Top cross rail of a wardrobe, behind the closed doors. It ties the two front posts together and carries the upper door catches.

- Posts: 856 mm apart. Each has a round-ended mortise 8 wide, 27 deep and made for a 36 mm tenon. It is centred 12.5 behind the case front and 21 below the post's head, and is open at the head.
- The wardrobe's top lies on the post heads and is glued to this rail.
- Two magnetic catches, 52 × 20 mm, hang below, centred 30 either side of the middle, with their fronts on the case front. Each has two 3 × 16 screws 43 apart, through ears 2 thick.
- Each catch is pulled forward with 12 N. Sideways shoves on the case also reach the joints.
- Quantity: 500 a year.

With the mortises centred 21 mm below the post heads, a rail 42 high reaches up to the top for gluing and keeps its tenons central. It is pine 25 thick, so its front is flush with the case and the 20 mm deep catches sit wholly on its underside.

The tenons are 25 long, 35.8 wide and 7.8 thick, with rounded edges to fill the routed mortises. A 1 mm chamfer leads them in, and 2 mm at the bottom is left for glue. There is a 3 mm shoulder above and below.

Four pilots, 2 mm in diameter and 16 deep, go into the underside at 8.5 and 51.5 either side of the middle, 10 behind the front. The piece is planed and sawn, tenoned on the router and drilled in a jig.

CAD program (OpenSCAD, mm):

```openscad
// Front rail, centred on the origin: x runs along it, y points up and z to the front of the case.

$fn = 96;

OPENING = 856;
STOCK = 25;
FIT = 0.2;
FRONT_RAIL_H = 42;
TENON_T = 8;
TENON_W = 36;
TENON_L = 25;
LEAD_IN = 1;
CATCH_X = 30;
CATCH_D = 20;
CATCH_CENTRES = 43;
PILOT_3 = [2, 16]; // diameter, depth
BOTH = [-1, 1];
EPS = 0.01;

CATCH_SCREW_X = [for (s = BOTH, t = BOTH) s * CATCH_X + t * CATCH_CENTRES / 2];
RAIL_CATCH_AT = [for (x = CATCH_SCREW_X) [x, (STOCK - CATCH_D) / 2]];

// Round-edged bar along x, with a lead-in chamfer around both ends
module tenons(length, width, thick) {
    hull()
        for (s = BOTH)
            translate([0, s * (width - thick) / 2, 0])
                rotate([0, 90, 0]) {
                    cylinder(h = length, d = thick - 2 * LEAD_IN, center = true);
                    cylinder(h = length - 2 * LEAD_IN, d = thick, center = true);
                }
}

module tenoned(length, width, thick = STOCK, tenon_t = TENON_T, tenon_l = TENON_L) {
    union() {
        cube([length, width, thick], center = true);
        tenons(length + 2 * tenon_l, TENON_W - FIT, tenon_t - FIT);
    }
}

module rail() {
    difference() {
        tenoned(OPENING, FRONT_RAIL_H);

        // Catch screw pilots, up from the bottom edge
        for (p = RAIL_CATCH_AT)
            translate([p[0], -FRONT_RAIL_H / 2 - EPS, p[1]])
                rotate([-90, 0, 0])
                    cylinder(h = PILOT_3[1] + EPS, d = PILOT_3[0]);
    }
}

rail();
```
